Three posts hold a brake's end plate at a set distance from its magnet, and that distance fixes the brake's stroke. Between the two faces lie the friction disc at 5 mm, the armature at 6 mm, a shim of 0.05 mm and the stroke of 0.2 mm.

Each post stands on a 107 mm circle, with an M4 bolt through it that clamps the plate. The disc turns inside the posts and is 97 mm across. The armature slides along them and leans on them with its share of the torque: 14 N m, so 87 N on each. Its slots will be cut to suit your part. The end plate takes the disc's other face and passes the posts another 14 N m, again 87 N on each, through its clamped joint. The brake runs dry, at up to 125 °C. 12,000 a year.

The length is the sum of what lies between: 5 + 6 + 0.05 + 0.2 = 11.25 mm. An error here is an error in a 0.2 mm stroke, so the ends are ground, in sets, to within 0.01 mm.

Otherwise it is a plain tube. The bore of 4.3 mm sits closely on the M4 bolt. The outside of 8 mm leaves 53.5 − 4 − 48.5 = 1 mm to the turning disc, and a wall of 1.85 mm for the clamping force, the armature's 87 N and the end plate's 87 N. These two bend the post at its foot with 87 × 3.25 + 87 × 11.25 = 1260 N mm, or 27 MPa. An M4 bolt tightened to 3 kN keeps 2.6 kN on it against the brake's springs: that presses it with 73 MPa, so its ends stay shut, and at a friction of 0.15 it holds 390 N against the 174 N.

At 12,000 a year it is turned and parted from bar in free-cutting 11SMnPb30, a quick job on a lathe. Phosphating protects it where the armature slides. The coat is several µm thick and on both ends could use up the 0.01 mm, so the ends are ground after it and stay bare.

CAD program (FreeCAD, mm):

```python
"""Brake spacer."""

import FreeCAD as App
import Part
from FreeCAD import Vector

Z_PARTITION = 162
BRAKE_CORE_L = 26
BRAKE_GAP = 0.2
ARMATURE_T = 6
DISC_T = 5
SHIM = (8.1, 12, 0.05)  # the residual gap, so that the armature doesn't stick
Z_BRAKE_CORE = Z_PARTITION - BRAKE_CORE_L
Z_SHIM = Z_BRAKE_CORE - SHIM[2]
Z_ARMATURE = Z_SHIM - BRAKE_GAP - ARMATURE_T
Z_DISC = Z_ARMATURE - DISC_T
SPACER_D = 8
SPACER_BORE = 4.3
SPACER_L = Z_BRAKE_CORE - Z_DISC
z0 = 0

body = Part.makeCylinder(SPACER_D / 2, SPACER_L, Vector(0, 0, z0))
bore = Part.makeCylinder(SPACER_BORE / 2, SPACER_L + 2, Vector(0, 0, z0 - 1))

result = body.cut(bore)
Part.show(result)
```
